The drone's two tail spars are 5 mm carbon tubes that pass through a former and would pivot there. Hold their inner ends, 16 mm further forward.

From the centre plane, the nose and the ground: your piece may fill y = 855 to 858. The tubes cross its middle at x = ±11.9, z = 132.3, rising outward at 35° and swept 26° aft; they end just ahead of it. At the tail's greatest lift each presses with 62 N, down and outward, square to its panel. The foam hull is 123 mm wide inside at this station. On each side two foam lugs stand 6 mm in from the wall, from z = 115 to 141, and take your piece's end between them. Motor leads run below z = 95, and the foam of the tail seats begins at z = 144. The tubes are pushed in from outside after the hull is closed, so they must find their way blind. 3,000 a year.

Two 62 N forces near the middle have to reach the hull's sides, so this is a short beam. I laser-cut it from 3 mm plywood, 26 mm high from z = 118 to just under the seats' foam, and glue its ends to the hull's wall and between its lugs.

The downward part of each force is 51 N at about 49 mm from the wall, or 2,500 N mm. With the tube's slot taken out, the section still has about 315 mm³ at the tube, so the stress there is about 8 MPa. At the slot's upper end 250 mm³ are left for 2,200 N mm, or 9 MPa.

The slots are 5.2 mm wide, for 0.1 mm of glue each side, and 18 mm long, because a tube swept at 26° needs that length to pass 3 mm of wood. They lie along the panels' own 35°, so a tube that the former guides arrives at their angle, but not surely at their height: with 0.1 mm of play each side in the former's 3 mm of wood it can tip, and 33 mm further on its end may be 1 mm off, where my slot allows 0.1 mm. A square-cut tube can then stop against the brace, so I ask the tubes' designer for a nylon plug, pressed into the 3 mm bore of each tube's inner end, with a cone 5 mm long, from 5 mm down to 1 mm. Its tip enters my slot from up to 2.1 mm off, and the cone then draws the tube into line. With the tubes home, the two tips lie 2.9 mm apart, just ahead of my slots.

Outboard of them, two 26 × 12 mm slots save weight where the moment has fallen off.

The part in build123d (millimetres):

```python
"""Tail brace, drawn flat: x across from the centre plane, y up from the ground, z forward from its rear face, which stands 858 behind the nose."""

import math
from bisect import bisect
from build123d import *

PLY = 3
GLUE = 0.1  # bond line
FUSELAGE = [(64, 64, 7, 135, 2, 2), (110, 75, 3, 152, 2.2, 2.8), (170, 80, 2, 164, 2.3, 3.2), (250, 81, 2, 177, 2.3, 3.9), (320, 82, 2, 190, 2.3, 4.5), (390, 82, 2, 198, 2.3, 7),
            (560, 81, 4, 198, 2.3, 5), (690, 77, 18, 193, 2.3, 4.2), (800, 70, 42, 187, 2.4, 3.6), (900, 62, 66, 188, 2.5, 2.6), (980, 51, 82, 191, 2.7, 2.4), (1045, 35, 93, 189, 3, 2.3)]
WALL = 4.25
TAIL_Z = 124
TAIL_ANGLE = 35
TAIL_SWEEP = 26
TAIL_ROOT = ((63, 851), (53, 968))  # the seat, at the leading edge and at the hinge
TAIL_SPAR_D = 5
TAIL_SPAR_BACK = 28
TAIL_PAD_Z = 144
BRACE_Y = 855
BRACE_Z = (118, TAIL_PAD_Z - GLUE)


def tan(degrees):
    return math.tan(math.radians(degrees))


def between(rows, at):
    """The row at that station, on curves that pass through the given rows and never overshoot them."""
    steps = [b[0] - a[0] for a, b in zip(rows, rows[1:])]
    rates = [[(v - u) / h for u, v in zip(a, b)] for a, b, h in zip(rows, rows[1:], steps)]
    slopes = [rates[0], *([2 * p * q / (p + q) if p * q > 0 else 0 for p, q in zip(a, b)] for a, b in zip(rates, rates[1:])), rates[-1]]
    k = min(max(bisect([r[0] for r in rows], at) - 1, 0), len(steps) - 1)
    h, t = steps[k], (at - rows[k][0]) / steps[k]
    return [(1 + 2 * t) * (1 - t) ** 2 * a + t * (1 - t) ** 2 * h * p + t * t * (3 - 2 * t) * b + t * t * (t - 1) * h * q for a, b, p, q in zip(rows[k], rows[k + 1], slopes[k], slopes[k + 1])]


def panel(xs, ys, radius=0):
    """A rectangle between those limits, as a sketch."""
    with BuildSketch() as sketch:
        with Locations((sum(xs) / 2, sum(ys) / 2)):
            Rectangle(abs(xs[1] - xs[0]), abs(ys[1] - ys[0]))
        if radius:
            fillet(sketch.vertices(), radius)
    return sketch.sketch


def grown(limits, by):
    return limits[0] - by, limits[1] + by


def hull_points(y, inset=0.0):
    """The left half of the outline at y, from belly to back, as (x, z)."""
    _, half, belly, back, below, above = between(FUSELAGE, y)
    high, points = (back - belly) / 2, []
    for k in range(17):
        turn = math.pi * (k / 16 - 0.5)
        n, across, up = below if turn < 0 else above, abs(math.cos(turn)), math.sin(turn)
        r = (across ** n + abs(up) ** n) ** (-1 / n)
        normal = Vector(across ** (n - 1) / half, math.copysign(abs(up) ** (n - 1), up) / high).normalized()
        points.append((half * r * across - inset * normal.X, belly + high + high * r * up - inset * normal.Y))
    return points


def tail_root_point(back):
    """On the seat, so far behind the leading edge."""
    (s0, y0), (s1, y1) = TAIL_ROOT
    return Vector(s0 + (s1 - s0) * back / (y1 - y0), y0 + back, 0)


def hull_outline(y, inset):
    """The whole outline at y as a sketch of arcs, for the laser."""
    points = hull_points(y, inset)
    points += [(-x, z) for x, z in points[-2::-1]]
    with BuildSketch() as sketch:
        with BuildLine():
            for k in range(0, len(points) - 1, 2):
                ThreePointArc(*points[k:k + 3])
        make_face()
    return sketch.sketch


def spar_slots(y, out=0):
    """Where the two tail spars pass, aslant, through a former whose front face lies at y."""
    root, half = tail_root_point(TAIL_SPAR_BACK), TAIL_SPAR_D / 2 + GLUE
    inner, outer = grown([root.X + (face - root.Y) / tan(TAIL_SWEEP) for face in (y, y + PLY)], half / math.sin(math.radians(TAIL_SWEEP)))
    return [Pos(0, TAIL_Z) * Rot(0, 0, turn) * panel((inner, outer + out), (-half, half), 1) for turn in (TAIL_ANGLE, 180 - TAIL_ANGLE)]


with BuildPart() as part:
    with BuildSketch():
        add(hull_outline(BRACE_Y + PLY, WALL + 2 * GLUE))
        add(panel((-100, 100), BRACE_Z), mode=Mode.INTERSECT)
        add(spar_slots(BRACE_Y), mode=Mode.SUBTRACT)
        with Locations((0, sum(BRACE_Z) / 2)), GridLocations(80, 0, 2, 1):
            SlotOverall(26, 12, mode=Mode.SUBTRACT)
    extrude(amount=PLY, dir=(0, 0, 1))

result = part.part
```
